Between a drone's battery and the circuit board above it there must be a ceiling: the battery slides in from the tail, may swell, and must never touch solder joints. Datum: the ground under the aircraft's middle; y to the tail, z up, mm.

- Battery: x ±17, y -59 to 41, top at z 43.3; it may swell by 1.7. It pushes up with 11 N in a hard landing.
- Four posts, 3.8 across, at x ±19.6, y 37.5 and -48; tips at z 46.3, drilled for 1.7 mm screws that come down through the board.
- Board: underside at z 47.3, resting over the posts; rear edge at y 41.5. Its joints stand up to 1 below it.
- Side walls of the battery's bay: inner faces at x ±17.4, top at z 33.
- Two power leads, 2.3 each, leave the board's tail and need strain relief there, up to y 50.
- 50,000 a year.

The gaps settle the height. A swollen battery reaches z 45 and the joints reach down to 46.3, so a 1 mm sheet at z 45 to 46 fits between them. It is moulded in PC-ABS, which insulates and takes bosses and flanges for nothing.

The board's own screws hold it. Each corner has a boss 5.9 mm across with a socket that drops over the post, and 1 mm of it is clamped between post and board. No extra screws are needed.

A flat sheet 38 mm wide would bulge under 11 N, so a flange runs down each side to z 40. Its inner face is in line with the bay's walls and guides the battery. Spread evenly, 11 N can still bow the sheet's middle up by about 0.7 mm: 0.4 along the flanges and 0.3 across, between them. The longest joints are only 0.3 above it, so they then press on the sheet; its 1 mm of plastic keeps them off the battery.

At the tail the sheet ramps up from z 45 to 47.5, so a battery pushed in high slides under the board's edge instead of striking it. It ends in a tongue 4.8 mm wide, to which the power leads are tied; the tongue's end widens by 1.2 mm a side, so the tie can't slip off.

The model, in FreeCAD:

```python
"""Battery roof. A lid over the pack, clamped between the posts and the main board, with a flange down each side."""

import math
import FreeCAD as App
import Part
from FreeCAD import Vector

DRAFT = 1                       # degrees on bosses; the flanges have 0.5
PLAY = 0.15                     # between mouldings
CLEAR_D = 2.0
RIB_T = 1
BATTERY, BATTERY_AT = (34, 100, 17), (0, -9, 26.3)    # 2S pack: size, middle of its underside
PACK_NOSE = BATTERY_AT[1] - BATTERY[1] / 2
BAY_HALF = 17.4
ROOF_Z, ROOF_T, ROOF_FLANGE = 45, 1, 5          # the bay's roof leaves the pack a tenth to swell
ROOF_HALF, ROOF_BOSS = 19, 5.9
ROOF_RAMP = ((40.5, ROOF_Z), (44, 47.5))        # y, z of the lead-in that covers the main board's edge
TONGUE = (4.8, 4.4)
BOARD_Z = 47.3
BOARD_SCREWS = [(x, y) for x in (19.6, -19.6) for y in (37.5, -48)]
POST_D, POST_TOP = 3.8, BOARD_Z - ROOF_T


def tan(a):
    return math.tan(math.radians(a))


def post(x, y, z0, z1, d, draft=DRAFT):
    """A round boss or pin with draft: d across at z0, wider toward z1."""
    base, way, height = Vector(x, y, z0), Vector(0, 0, z1 - z0), abs(z1 - z0)
    if draft:
        return Part.makeCone(d / 2, d / 2 + height * tan(draft), height, base, way)
    return Part.makeCylinder(d / 2, height, base, way)


def polygon(points):
    """A closed wire through the points."""
    return Part.makePolygon(points + points[:1])


def rib(x, y, z0, z1, length, width, draft=DRAFT):
    """A rib, pad or slot with draft: length by width at z0, larger toward z1."""
    more = 2 * abs(z1 - z0) * tan(draft)
    ends = []
    for m, z in ((0, z0), (more, z1)):
        dx, dy = (length + m) / 2, (width + m) / 2
        ends.append(polygon([Vector(x - dx, y - dy, z), Vector(x + dx, y - dy, z),
                             Vector(x + dx, y + dy, z), Vector(x - dx, y + dy, z)]))
    return Part.makeLoft(ends, True, True)


def roof_line():
    """y, z of the roof's underside from its nose to the end of its tongue."""
    y, z = ROOF_RAMP[1]
    return [(PACK_NOSE + 2, ROOF_Z), *ROOF_RAMP, (y + TONGUE[1], z)]


def roof_sockets():
    """Over the tips of the posts, with a hole for each screw."""
    return [post(x, y, POST_TOP, ROOF_Z - 1, POST_D + PLAY).fuse(post(x, y, BOARD_Z, ROOF_Z, CLEAR_D, 0))
            for x, y in BOARD_SCREWS]


(nose, _), (ramp, _), (lip_y, lip_z), (end, _) = line = roof_line()
half, (rear, front), tongue = ROOF_HALF, (y for _, y in BOARD_SCREWS[:2]), TONGUE[0] / 2

profile = line + [(end, lip_z + ROOF_T), (lip_y - 0.3, lip_z + ROOF_T), (ramp - 0.3, ROOF_Z + ROOF_T), (nose, ROOF_Z + ROOF_T)]
roof = Part.Face(polygon([Vector(-half, y, z) for y, z in profile])).extrude(Vector(2 * half, 0, 0))

beside = [(tongue, lip_y + 0.2), (half + 1, lip_y + 0.2), (half + 1, end + 1), (tongue + 1.2, end + 1), (tongue + 1.2, end - 1.3), (tongue, end - 1.3)]
for sx in (1, -1):
    notch = Part.Face(polygon([Vector(sx * x, y, ROOF_Z) for x, y in beside]))
    roof = roof.cut(notch.extrude(Vector(0, 0, 5)))

flanges = [rib(sx * (BAY_HALF + RIB_T / 2), (rear + front) / 2, ROOF_Z - ROOF_FLANGE, ROOF_Z + ROOF_T / 2,
               RIB_T, rear - front - 2 * ROOF_BOSS, 0.5) for sx in (1, -1)]
roof = roof.fuse(flanges).removeSplitter()

# the roots of the flanges, on the roof's underside
roots = [e for e in roof.Edges
         if abs(e.CenterOfMass.z - ROOF_Z) < 0.001 and BAY_HALF - 0.3 < abs(e.CenterOfMass.x) < half - 0.1]
roof = roof.makeFillet(ROOF_T / 2, roots)

roof = roof.fuse([post(x, y, BOARD_Z, ROOF_Z, ROOF_BOSS) for x, y in BOARD_SCREWS]).removeSplitter()
roof = roof.cut(roof_sockets())

result = roof
Part.show(result)
```
